Design the rear half of the sculpted leg-and-skirt shell of a reception robot, 200 a year. Measure from the floor under the robot's centre, y backward. It meets the front half in the plane y = 0, where the half width is 280 mm at the lower edge and 167 mm at the top, z = 532. A rubber trim reaching 6 mm below the lower edge must clear the floor by 20 mm.

Inside, it clears a round deck of 258 mm radius at z = 70 to 78, and rollers that reach x = ±270 up to z = 54. A flat rib, bonded in, rests on the deck. The hips hang inside the top from z = 520, 161 mm in half width. A flat hatch of 200 x 190 mm lies on it at y = 112, centred at z = 390, with M4 screws at x = ±92 and 87 mm above and below that centre. They go into four spacers on the robot's frame, which end at y = 108, against the inside of the shell. The half must slide off backward for service, and it takes knocks from feet and cleaning machines.

At 200 a year, a shell half a metre high calls for a cheap tool, so I vacuum-form it from 8 mm ABS, then trim, rout and paint it. Drawn some 270 mm deep over a tool with closed ends, the sheet about doubles its area, so 8 mm leaves a wall of about 4 mm on average. Forming wants an open shape with no undercut along y. Sliding off backward wants the same, so the parting lies at y = 0 and the walls lean in from it by up to 2 degrees.

The lower edge is trimmed at z = 26, which leaves 20 mm under the trim. At the top, the 4 mm wall leaves about 2 mm round the hips.

The calf's curve flattens into a seat at y = 112, so a flat hatch closes on it without a gap. The opening is 168 x 158 mm with 12 mm corners. That leaves the hatch a 16 mm lap all round, and the four 4.5 mm holes sit in the middle of it. The same screws then hold both hatch and shell.

CAD program (CadQuery, mm):

```python
"""Base back."""

import math
import cadquery as cq

BODY_WALL = 4
BOND = 0.08  # a bond line, and what each half stands back from the parting
DRAFT, DRAFT_RUN = 2, 25  # the halves lean in from the parting
SKIRT_Z = 26
KNEE_Z = 532
BASE_ROWS = [(0, 277, 276, 270, 2), (34, 280, 280, 272, 2), (80, 281, 283, 271, 2), (112, 275, 281, 257, 2), (140, 261, 270, 236, 2), (175, 237, 250, 207, 2.1),
             (215, 211, 216, 171, 2.35), (265, 193, 178, 138, 2.7), (325, 187, 151, 121, 3), (405, 185, 140, 117, 3.1), (480, 178, 133, 113, 3.1),
             (532, 167, 128, 108, 3), (570, 160, 125, 104, 3)]
SHIN_GROOVE = [(340, 0, 16), (380, 7, 24), (445, 18, 40), (532, 24, 52), (570, 24, 52)]  # z, depth, half width
BACK_GROOVE = 0.35  # share of the grooves' depth behind
SHIN_PANEL = [(100, 168, 27), (145, 152, 27), (210, 120, 9), (285, 103, 5), (385, 97, 5), (480, 95, 5)]  # z, half length and depth of the sunk side panel
SHIN_PANEL_Z = (140, 476)
HATCH_Y, HATCH_W, HATCH_H, HATCH_Z, HATCH_LAP = 112, 200, 190, 390, 16
HATCH_SCREWS = [(x * (HATCH_W - HATCH_LAP) / 2, HATCH_Z + z * (HATCH_H - HATCH_LAP) / 2) for x in (-1, 1) for z in (-1, 1)]
CLEAR = {2: 2.4, 3: 3.4, 4: 4.5, 5: 5.5, 6: 6.6, 8: 9}
LOFT = (4, 555, 7)


def along(rows, s):
    """The row at s, on smooth curves that pass through the given rows and never overshoot them."""
    s = min(max(s, rows[0][0]), rows[-1][0])
    k = min(sum(row[0] <= s for row in rows) - 1, len(rows) - 2)
    h = rows[k + 1][0] - rows[k][0]
    t, out = (s - rows[k][0]) / h, []
    for i in range(1, len(rows[0])):
        before, here, after = [(rows[j + 1][i] - rows[j][i]) / (rows[j + 1][0] - rows[j][0]) for j in (max(k - 1, 0), k, min(k + 1, len(rows) - 2))]
        p, q = [2 * a * here / (a + here) if a * here > 0 else 0 for a in (before, after)]
        out.append((1 + 2 * t) * (1 - t) ** 2 * rows[k][i] + t * (1 - t) ** 2 * h * p + t * t * (3 - 2 * t) * rows[k + 1][i] + t * t * (t - 1) * h * q)
    return out


def ease(value, start, end):
    """Runs smoothly from 0 at start to 1 at end."""
    t = min(max((value - start) / (end - start), 0), 1)
    return t * t * (3 - 2 * t)


def reach(c, s, half, depth, n):
    return ((abs(c) / half) ** n + (abs(s) / depth) ** n) ** (-1 / n)


def oval(turn, half, depth, n):
    """The point of a half oval at a turn from 0 (the +x edge) to pi."""
    c, s = half * math.cos(turn), depth * math.sin(turn)
    return c * reach(c, s, half, depth, n), s * reach(c, s, half, depth, n)


def base_skin(z, turn):
    half, _, back, n = along(BASE_ROWS, z)
    x, d = oval(turn, half, back, n)
    deep, wide = along(SHIN_GROOVE, z)
    d -= deep * ease(abs(x), wide, 0) * BACK_GROOVE
    # sunk side panel
    (length, deep), (low, high) = along(SHIN_PANEL, z), SHIN_PANEL_Z
    edge, fade = length * 0.8, 1.3 * deep + 1.5
    x -= math.copysign(deep, x) * ease(d, edge + fade, edge - fade) * ease(z, high + 8, high - 8) * ease(z, low - 7, low + 7) * ease(abs(x), 110, 140)
    # flat seat of the hatch
    d += (HATCH_Y - d) * ease(abs(x), HATCH_W / 2 + 40, HATCH_W / 2 + 8) * ease(abs(z - HATCH_Z), HATCH_H / 2 + 42, HATCH_H / 2 + 8)
    return x, d, z


def section_points(s, turns):
    """Points of one section, with the draft of the forming tool."""
    leans = []
    for edge in (0, math.pi):
        run = cq.Vector(*base_skin(s + 0.01, edge)) - cq.Vector(*base_skin(s - 0.01, edge))
        out = cq.Vector(run.z, 0, -run.x).normalized()
        across = cq.Vector(*base_skin(s, edge)) - cq.Vector(*base_skin(s, math.pi - edge))
        leans.append((out * math.copysign(1, out.dot(across))).toTuple())
    points = []
    for turn in turns:
        p = base_skin(s, turn)
        lean = math.tan(math.radians(DRAFT)) * DRAFT_RUN * (1 - math.exp(-abs(p[1]) / DRAFT_RUN)) * math.cos(turn) ** 2
        points.append([v - lean * o for v, o in zip(p, leans[turn > math.pi / 2])])
    return points


def inward(a, b, c, d):
    """The unit normal of the skin between its neighbours a, b across and c, d along."""
    u, v = [q - p for p, q in zip(a, b)], [q - p for p, q in zip(c, d)]
    n = [u[i - 2] * v[i - 1] - u[i - 1] * v[i - 2] for i in range(3)]
    return [-w / math.hypot(*n) for w in n]


def net():
    """A half skin as rows of points with their inward normals, evenly spaced over its surface."""
    start, end, step = LOFT
    fine = [start + (end - start) * k / 400 for k in range(401)]
    run = [0]
    for a, b in zip(fine, fine[1:]):
        run.append(run[-1] + max(math.dist(base_skin(a, t), base_skin(b, t)) for t in (0, 0.8, math.pi / 2, math.pi)))
    count, table = round(run[-1] / step), list(zip(run, fine))
    levels = [along(table, run[-1] * k / count)[0] for k in range(count + 1)]
    girth = max(sum(math.dist(base_skin(s, k * math.pi / 20), base_skin(s, (k + 1) * math.pi / 20)) for k in range(20)) for s in levels)
    last = 2 * round(girth / step / 2)
    grid = [section_points(s, [k * math.pi / last for k in range(last + 1)]) for s in levels]
    return [[(p, inward(row[max(k - 1, 0)], row[min(k + 1, last)], grid[max(i - 1, 0)][k], grid[min(i + 1, count)][k])) for k, p in enumerate(row)]
            for i, row in enumerate(grid)]


def under(rows, depth, rim=0):
    """The rows moved depth under the skin. Their ends lie at y = rim, and the first and the last row stay flat."""
    moved = [[cq.Vector(p[0] + n[0] * depth, p[1] + n[1] * depth if 0 < k < len(row) - 1 else rim, p[2] + n[2] * depth) for k, (p, n) in enumerate(row)]
             for row in rows]
    for i in (0, -1):
        a, b = cq.Vector(*rows[i][0][0]), cq.Vector(*rows[i][-1][0])
        across = cq.Vector(b.z - a.z, 0, a.x - b.x).normalized()
        moved[i] = [p - across * across.dot(p - a) for p in moved[i]]
    return moved


def spline(points):
    return cq.Edge.makeSpline(points, parameters=list(range(len(points))))


def half_shell(outer, inner):
    """The wall between two depths under the skin, up to its parting."""
    rows = net()
    sections = []
    for a, b in zip(under(rows, outer, BOND), under(rows, inner, BOND)):
        sections.append(cq.Wire.assembleEdges([cq.Edge.makeLine(b[0], a[0]), spline(a), cq.Edge.makeLine(a[-1], b[-1]), spline(b[::-1])]))
    return cq.Workplane(obj=cq.Solid.makeLoft(sections))


limits = cq.Workplane("XY", origin=(0, 0, SKIRT_Z)).box(800, 800, KNEE_Z - SKIRT_Z, centered=(True, True, False))

hatch_opening = (
    cq.Workplane("XZ", origin=(0, 0, HATCH_Z))
    .rect(HATCH_W - 2 * HATCH_LAP, HATCH_H - 2 * HATCH_LAP)
    .extrude(-200)
    .edges("|Y")
    .fillet(12)
)

screw_holes = (
    cq.Workplane("XZ", origin=(0, HATCH_Y - 12, 0))
    .pushPoints(HATCH_SCREWS)
    .circle(CLEAR[4] / 2)
    .extrude(-18)
)

result = half_shell(0, BODY_WALL).intersect(limits).cut(hatch_opening).cut(screw_holes)
```
